- Quietens the front end bell of a small brushless motor, which turns at up to 8,500 rpm.
- It lies between two flat steel faces, both 57 mm in diameter: the motor's and that of its mount.
- Four steel washers, 9 mm across and 0.8 mm thick, lie between the same faces on a 38 mm circle, 90° apart. M4 screws tighten on them. They set the gap, and the motor must stay rigidly located by them.
- The motor's centring pilot, 25 mm in diameter, must stay free.
- Nothing may bulge out past the motor's edge.
- Surroundings: closed case, a warm motor, traces of bearing grease.
- 500 a year.

With the gap fixed at 0.8 mm by the washers, a sheet 1 mm thick is squeezed by a fifth. That presses it firmly on the end bell, while the screws still tighten on steel. The pad damps the bell but does not isolate the motor, which has to stay in line.

Nitrile rubber bears grease. The pad is flat, so it is laser cut from sheet and needs no mould.

It is a ring of 55 mm outside and 45 mm inside. Rubber keeps its volume, so the 5 mm wide ring spreads to about 5 / 0.8 = 6.25 mm, or 0.6 mm on each side. Its edge starts 1 mm inside the motor's, so it stays within. A disc reaching in to the pilot would have about twice the area and take at least twice the force from the screws.

The washers extend 1 mm beyond the ring's bore, so four notches go round them. Notches of 9.5 mm diameter would leave only 0.25 mm, and that is too little. The ring would be 3.75 mm wide there and spread by about 0.5 mm on each side, so rubber could creep over a washer while the gap closes and be caught under it. The motor would then no longer sit on steel alone. The notches are therefore 11 mm, which leaves 1 mm round each washer. The ring is 3 mm wide there and spreads by about 0.4 mm on each side, so it stays clear. The pad is laid with its edge 1 mm inside the motor's all round, as the washers don't centre it.

The part in FreeCAD (millimetres):

```python
"""Damping pad. Squeezed by a fifth against the rim of the motor's face, it damps the end bell; it doesn't isolate the motor."""

import FreeCAD as App
import Part
from FreeCAD import Vector

MOTOR_D = 57
MOTOR_PCD = 38
PAD_T, PAD_BORE, PAD_NOTCH = 1, 45, 11  # four washers in its notches are the stop that the screws tighten on
MOTOR_HOLES = [0, 90, 180, 270]  # degrees around the PCD

pad = Part.makeCylinder(MOTOR_D / 2 - 1, PAD_T)
bore = Part.makeCylinder(PAD_BORE / 2, PAD_T)
notch = Part.makeCylinder(PAD_NOTCH / 2, PAD_T, Vector(-MOTOR_PCD / 2, 0, 0))
notches = [notch.rotated(Vector(0, 0, 0), Vector(0, 0, 1), angle) for angle in MOTOR_HOLES]
pad = pad.cut([bore] + notches).removeSplitter()

result = pad
Part.show(result)
```
